Between a rover's central pivot and the drive of its side arm lies a gap of 150.6 mm, which this piece bridges with the drive's motor inside it. At the drive's face, the datum, sit a 49.96 mm spigot and twelve M5 screws on a 100 mm circle, the first at 15°. The motor is 43 mm across and reaches 79 mm in, and its 12 mm plug leaves sideways at 73.7 mm, at 0°. The pivot's face has a 70 mm register, 3 mm deep, and six M6 threads on 80 mm from 0°; these screws, with 10 mm heads, go in from the drive's end before the drive is fitted. The joint sees up to 420 N m of twist and 310 N m of bending, in dusty air. Yearly need: 4.

Twist and stiffness call for the widest tube that the pivot's screws allow. Their heads reach in to a radius of 35 mm, so I make the tube 67 mm outside and 64 mm inside, turned from 7075-T6 with both flanges in one piece.

With a 1.5 mm wall, 420 N m gives 420,000 / (2 x pi x 32.75² x 1.5) = 42 MPa of shear, and 310 N m of bending gives 61 MPa. At the edge of the plug's window, 16 x 28 mm, up to about 4 x 42 + 3 x 61 = 351 MPa can build up, below the yield of roughly 500 MPa.

The drive's flange is 115 mm across and 7 mm thick, tapped M5. Its 11 mm holes on the 80 mm circle let the M6 heads and their key through. An inner collar with a 50 mm bore centres the drive. At the other end a 69.96 mm spigot, 2 mm long, enters the pivot's register.

The model, in FreeCAD:

```python
"""Motor tube. z is its axis: the drive's face, the brief's datum, lies at z = -59.4, and the tube runs down to the pivot's face at z = -210."""

import math
import FreeCAD as App
import Part
from FreeCAD import Vector

SIDE_Y = 300  # from the pivot's middle to z = 0
PLAY = 0.02  # off the radius of a pilot
LEAD = 0.5  # lead-in chamfer
CLEAR = {3: 3.4, 4: 4.5, 5: 5.5, 6: 6.6, 8: 8.5}
ARM_WAVE = dict(od=110, w=14, pcd=100, screw=5, pitch_d=81.3, cup=23.8, boss=52, boss_t=6.5, bore=26, boss_pcd=40, boss_n=8, hub=31.4, stand=6.2)
SHIM = 0.1  # thickness of a shim inside the drive
HEAD_NECK = 5
ARM_MOTOR = ((32, 33), (43, 18), (32, 10), (26, 11))  # diameter and length of gearhead, motor, brake and encoder
FLANGE_R = 57.5
PLATE_T = 4
CUP_Z = -17.5
PLATE_PILOT = 25
SPLINE_Z = CUP_Z - SHIM - ARM_WAVE["cup"]
PLATE_Z = SPLINE_Z - ARM_WAVE["w"]
BACK_Z, MOTOR_Z = PLATE_Z - PLATE_T, PLATE_Z - ARM_WAVE["stand"] - HEAD_NECK
ENCODER_Z = MOTOR_Z - sum(l for _, l in ARM_MOTOR) + ARM_MOTOR[-1][1] / 2
SPLINE_START = 15
JOINT_Y = 90
JOINT_R = 46
JOINT_PCD = 80
JOINT_PILOT = 35
JOINT_T = 7
TUBE_R, TUBE_BORE, TUBE_Z = 33.5, 32, (BACK_Z, JOINT_Y - SIDE_Y)  # as wide as the joint's screws allow, for stiffness
TUBE_WINDOW, TUBE_ACCESS_D = (16, 28), 11  # for the motor's plug, and for the joint's screws and their key
MOTOR_TUBE = [(PLATE_PILOT, TUBE_Z[0], LEAD), (FLANGE_R, TUBE_Z[0], LEAD), (FLANGE_R, TUBE_Z[0] - JOINT_T, LEAD), (TUBE_R, TUBE_Z[0] - JOINT_T), (TUBE_R, TUBE_Z[1] + JOINT_T), (JOINT_R, TUBE_Z[1] + JOINT_T, LEAD),
              (JOINT_R, TUBE_Z[1], LEAD), (JOINT_PILOT - PLAY, TUBE_Z[1]), (JOINT_PILOT - PLAY, TUBE_Z[1] - 2, LEAD), (TUBE_BORE, TUBE_Z[1] - 2, LEAD), (TUBE_BORE, TUBE_Z[0] - 4), (PLATE_PILOT, TUBE_Z[0] - 4)]


def circle_of(pcd, count, start=0):
    """Points of a bolt circle."""
    return [(pcd / 2 * math.cos(a), pcd / 2 * math.sin(a)) for a in (math.radians(start + 360 * k / count) for k in range(count))]


def on_face(points, z, down=False):
    """Places on a face at height z that looks up, or down."""
    return [App.Placement(Vector(x, y, z), App.Rotation(Vector(1, 0, 0), 180 * down)) for x, y in points]


def corners(profile):
    """A turned profile of (r, z) or (r, z, chamfer), with its chamfers as points."""
    points = []
    for before, (r, z, *size), after in zip(profile[-1:] + profile, profile, profile[1:] + profile):
        ways = [Vector(p[0] - r, 0, p[1] - z).normalize() * size[0] for p in (before, after)] if size else [Vector()]
        points += [Vector(r, 0, z) + w for w in ways]
    return points


def half_section(profile):
    points = corners(profile)
    return Part.Face(Part.makePolygon(points + points[:1]))


def drill(shape, places, d, depth):
    hole = Part.makeCylinder(d / 2, depth, Vector(0, 0, -depth))
    return shape.cut([hole.transformed(place.toMatrix()) for place in places])


SPLINE_BOLTS = circle_of(ARM_WAVE["pcd"], 12, SPLINE_START)
JOINT_BOLTS = circle_of(JOINT_PCD, 6)
TUBE_HOLES = circle_of(JOINT_PCD, 12)


def tube_window():
    x, r = TUBE_R + 1, TUBE_WINDOW[0] / 2
    top = ENCODER_Z + TUBE_WINDOW[1] / 2
    bottom = ENCODER_Z - TUBE_WINDOW[1] / 2
    a, b = Vector(x, -r, bottom + r), Vector(x, r, bottom + r)
    c, d = Vector(x, r, top - r), Vector(x, -r, top - r)
    edges = [
        Part.Arc(a, Vector(x, 0, bottom), b).toShape(),
        Part.LineSegment(b, c).toShape(),
        Part.Arc(c, Vector(x, 0, top), d).toShape(),
        Part.LineSegment(d, a).toShape(),
    ]
    return Part.Face(Part.Wire(edges))


tube = half_section(MOTOR_TUBE).revolve(Vector(0, 0, 0), Vector(0, 0, 1), 360)
tube = drill(tube, on_face(SPLINE_BOLTS, TUBE_Z[0]), ARM_WAVE["screw"], JOINT_T)
tube = drill(tube, on_face(TUBE_HOLES, TUBE_Z[0]), TUBE_ACCESS_D, JOINT_T)
tube = drill(tube, on_face(JOINT_BOLTS, TUBE_Z[1], True), CLEAR[6], JOINT_T)
tube = tube.cut(tube_window().extrude(Vector(-6, 0, 0)))

result = tube.removeSplitter()
Part.show(result)
```
